Servo links in this robotic hand meet their levers at a changing angle, both in the lever's plane and across it. The piece between them has to allow both motions.

One end takes a lever's eye, 2.5 mm thick with a radius of 2.4 mm. The other takes a link's tongue, 2.5 mm thick with a radius of 2.2 mm. Each is held by a grooved steel pin, 2 mm in diameter and 6 mm long, which must end flush. The pins cross at right angles, with their centres 7.5 mm apart. Lever and link turn on the pins.

With the servo stalled, the load in push and pull is 20 N in mid-travel and, by estimate, some 80 N near the ends. There are ten in each hand, so 500 a year.

Two forks at right angles give the two motions, and hold each pin on both sides of the moving part. The body is 6 mm across, so the pins end flush. Each slot is 2.7 mm wide, which gives an eye or tongue 0.1 mm a side and leaves prongs 1.65 mm thick. At 80 N the pressure under a pin is 80 / (2 x 2 x 1.65) = 12 MPa, which nylon bears.

The slots run 0.5 mm past the lever's eye and 0.4 mm past the tongue. That leaves 2 mm of solid material between them within the 7.5 mm spacing.

The crossed slots decide the process: a filament print on its side would need support in one fork, and one on end would have its layers across the prongs. I sinter it in PA12 and drill it both ways at 2 mm, so that the pins grip in the prongs.

The part in FreeCAD (millimetres):

```python
"""Swivel. Two forks at right angles, one for a lever and one for a link's tongue; both pins are in double shear."""

import math
import FreeCAD as App
import Part
from FreeCAD import Vector

PIN_D = 2  # grooved pins of the linkage
LINK_PLAY = 0.1
LEAD_IN = 0.3
LEVER_T, EYE_R, FORK_W = 2.5, 2.4, 6  # every lever's eye runs in a fork
SWIVEL_L = 7.5
TONGUE_R = 2.2


def block(x, y, z):
    """A box between three pairs of limits."""
    return Part.makeBox(x[1] - x[0], y[1] - y[0], z[1] - z[0], Vector(x[0], y[0], z[0]))


def bores(shape, listed):
    """Drilled holes for pins and pivots, each with a lead-in."""
    for mouth, along, d, depth in listed:
        shape = shape.cut(Part.makeCylinder(d / 2, depth, mouth, along))
        shape = shape.cut(Part.makeCone(d / 2 + LEAD_IN, d / 2 - LEAD_IN, 2 * LEAD_IN, mouth, along))
    return shape


def eye_profile():
    """A profile in (y, z): the eye at the origin, joined along tangents to the full width below."""
    middle = -SWIVEL_L / 2
    end = -2 * SWIVEL_L
    tilt = math.asin((half - EYE_R) / (SWIVEL_L / 2))

    def on_circle(z, r, angle, side):
        return Vector(0, side * r * math.cos(angle), z + r * math.sin(angle))

    eye = [on_circle(0, EYE_R, tilt, side) for side in (1, -1)]
    shoulder = [on_circle(middle, half, tilt, side) for side in (1, -1)]
    bend = [on_circle(middle, half, tilt / 2, side) for side in (1, -1)]
    flank = [Vector(0, side * half, middle) for side in (1, -1)]
    foot = [Vector(0, side * half, end) for side in (1, -1)]
    edges = [
        Part.Arc(eye[0], Vector(0, 0, EYE_R), eye[1]),
        Part.LineSegment(eye[1], shoulder[1]),
        Part.Arc(shoulder[1], bend[1], flank[1]),
        Part.LineSegment(flank[1], foot[1]),
        Part.LineSegment(foot[1], foot[0]),
        Part.LineSegment(foot[0], flank[0]),
        Part.Arc(flank[0], bend[0], shoulder[0]),
        Part.LineSegment(shoulder[0], eye[0]),
    ]
    return Part.Face(Part.Wire([edge.toShape() for edge in edges]))


BACK = Vector(0, -1, 0)
LEFT = Vector(-1, 0, 0)
GAP = (-LEVER_T / 2 - LINK_PLAY, LEVER_T / 2 + LINK_PLAY)
SWIVEL_BORES = [
    (Vector(FORK_W / 2, 0, 0), LEFT, PIN_D, FORK_W),
    (Vector(0, FORK_W / 2, -SWIVEL_L), BACK, PIN_D, FORK_W),
]

half = FORK_W / 2
upper = eye_profile().translated(Vector(-FORK_W, 0, 0)).extrude(Vector(2 * FORK_W, 0, 0))
# half a turn about the diagonal swaps x with y and top with bottom
lower = upper.rotated(Vector(0, 0, -SWIVEL_L / 2), Vector(1, 1, 0), 180)
swivel = upper.common(lower)
swivel = swivel.cut(block(GAP, (-FORK_W, FORK_W), (-EYE_R - 0.5, half)))
swivel = swivel.cut(block((-FORK_W, FORK_W), GAP, (-SWIVEL_L - half, -SWIVEL_L + TONGUE_R + 0.4)))
swivel = bores(swivel, SWIVEL_BORES)

result = swivel.removeSplitter()
Part.show(result)
```
